Design the sliding piece of a telescopic drive shaft. It is fixed on the inner rod and runs in the outer tube, passing torque at any length.

In mm from the centre of its top face; angles about the shaft's axis:
- Tube bore 34.9. Three metal rails, 8 wide, at 90, 210 and 330 degrees, with inner faces 11 from the axis.
- The rod carries a steel hexagon, 15.875 across flats and 80 long, level with this part. Flats face 30, 90, 150 degrees and so on. The part goes on over its upper end and must sit without play.
- A 4 mm cross hole goes through the hexagon 40 below the top, along 30 degrees; its pin is 26 long.
- Peak torque 31 N m. Strokes up to 458, at up to about 5 m/s.
- No lubrication; water may drip in.
- One per robot, 300 robots a year.

It must slide dry on metal and not mind water, so it is acetal. At 300 a year I turn the blank, broach the hexagon and mill the slots; a mould would not pay.

The outside is 34.4 mm, 0.25 mm clear of the tube all round. The slots are 8.08 mm wide and reach in to 10.5 mm radius, so only their flanks touch the rails, and these also centre the slider. Each slot flares at the top so that it enters easily.

The hexagon bore is 0.06 mm under size, for a press fit along nearly all of the 80 mm. At 31 N m the flats' edges see about 9 MPa. The slots lie over the flats, where 2.6 mm of wall remains. A cone at the bottom leads the hexagon in; at its mouth the wall under the slots is down to 1 mm.

The 4 mm cross hole takes the pin, which only keeps the slider on. The pin sits off centre, so both ends stay below the surface.

The part in FreeCAD (millimetres):

```python
"""Slider."""

import math

import FreeCAD as App
import Part
from FreeCAD import Vector

RAIL_W, RAIL_R, RAIL_WAYS = 8, 11, (90, 210, 330)  # flat keys whose backs lie in the tube's bore: width, inner face
SLIDER_D, SLIDER_L = 34.4, 80
RAIL_PLAY, RAIL_RELIEF, WAY_FLARE = 0.08, 0.5, (0.6, 3)  # the slider's ways bear on their flanks only
SLEEVE_AF = 15.875
SLEEVE_GRIP = 0.06
SLIDER_PIN_WAY = 30
CROSS_PIN = 4

ORIGIN, AXIS_Z = Vector(0, 0, 0), Vector(0, 0, 1)


def sin(degrees):
    return math.sin(math.radians(degrees))


def cos(degrees):
    return math.cos(math.radians(degrees))


def outline(points, x=0):
    """A face through (y, z) points, square to the x axis."""
    corners = [Vector(x, y, z) for y, z in points]
    return Part.Face(Part.makePolygon(corners + corners[:1]))


def hexagon(across, z0, z1):
    r = across / 2 / cos(30)
    corners = [Vector(r * cos(60 * i), r * sin(60 * i), z0) for i in range(6)]
    return Part.Face(Part.makePolygon(corners + corners[:1])).extrude(Vector(0, 0, z1 - z0))


WAY_W, WAY_FLOOR, SLIDER_MOUTH = RAIL_W + RAIL_PLAY, RAIL_R - RAIL_RELIEF, 19


def slider_blank(bore):
    r, mouth = SLIDER_D / 2, SLIDER_MOUTH / 2
    return outline([(bore / 2, 0), (r - 1, 0), (r, -1), (r, 1 - SLIDER_L), (r - 1, -SLIDER_L), (mouth, -SLIDER_L), (bore / 2, mouth - bore / 2 - SLIDER_L)])


side, (flare, flare_l) = WAY_W / 2, WAY_FLARE
way = [(side + flare, 0), (side, -flare_l), (side, -SLIDER_L), (-side, -SLIDER_L), (-side, -flare_l), (-side - flare, 0)]

slider = slider_blank(SLEEVE_AF - 1).revolve(ORIGIN, AXIS_Z, 360)
slider = slider.cut(hexagon(SLEEVE_AF - SLEEVE_GRIP, -SLIDER_L, 0))

cut = outline(way, WAY_FLOOR).extrude(Vector(RAIL_W, 0, 0))
for angle in RAIL_WAYS:
    slider = slider.cut(cut.rotated(ORIGIN, AXIS_Z, angle))

pin_way = Vector(cos(SLIDER_PIN_WAY), sin(SLIDER_PIN_WAY), 0)
pin_start = Vector(0, 0, -SLIDER_L / 2) - pin_way * SLIDER_D
slider = slider.cut(Part.makeCylinder(CROSS_PIN / 2, 2 * SLIDER_D, pin_start, pin_way))

result = slider.removeSplitter()
Part.show(result)
```
